The user raises a hot grill lid by this bar.

- It spans two phenolic arms whose facing sockets are 158 mm apart at the mouths, 12 mm deep, with a bore of 25.3 mm. It is bonded in with epoxy.
- The free length is gripped by a bare, often greasy hand, and wiped with a damp cloth.
- Worst load: the whole grill lifted with a jerk, 70 N at mid-span.
- The lid is limited in weight, since it must lift with 10 N.
- No welding is available.
- 300,000 a year.

A stock stainless 304 tube, 25 mm across with a 0.6 mm wall, is sawn to 181.4 mm and polished. That leaves 0.3 mm at the bottom of each socket, so the arms seat on the lid before the bar binds. The sockets hide the cut ends.

Taken as a beam on supports 170 mm apart, the bar sees 70 × 170 / 4, or about 3.0 Nm. With a section modulus of 274 mm³ the stress is 11 MPa, so the thin wall is ample. The tube weighs 66 g; a solid bar of this size would add some 0.6 kg at the far end of the lid, where it costs most lifting force. Stainless needs no coat that a hand could wear off.

The model, in FreeCAD:

```python
"""Handle bar."""

import FreeCAD as App
import Part
from FreeCAD import Vector

bar_d = 25
collar_x = 79
bar_wall = 0.6
bar_play = 0.3
socket_depth = 12
bar_half = collar_x + socket_depth - bar_play

origin = Vector(0, 0, 0)
x_axis = Vector(1, 0, 0)

outer = Part.makeCylinder(bar_d / 2, bar_half, origin, x_axis)
inner = Part.makeCylinder(bar_d / 2 - bar_wall, bar_half, origin, x_axis)
half = outer.cut(inner)

result = half.fuse(half.mirror(origin, x_axis))
Part.show(result)
```
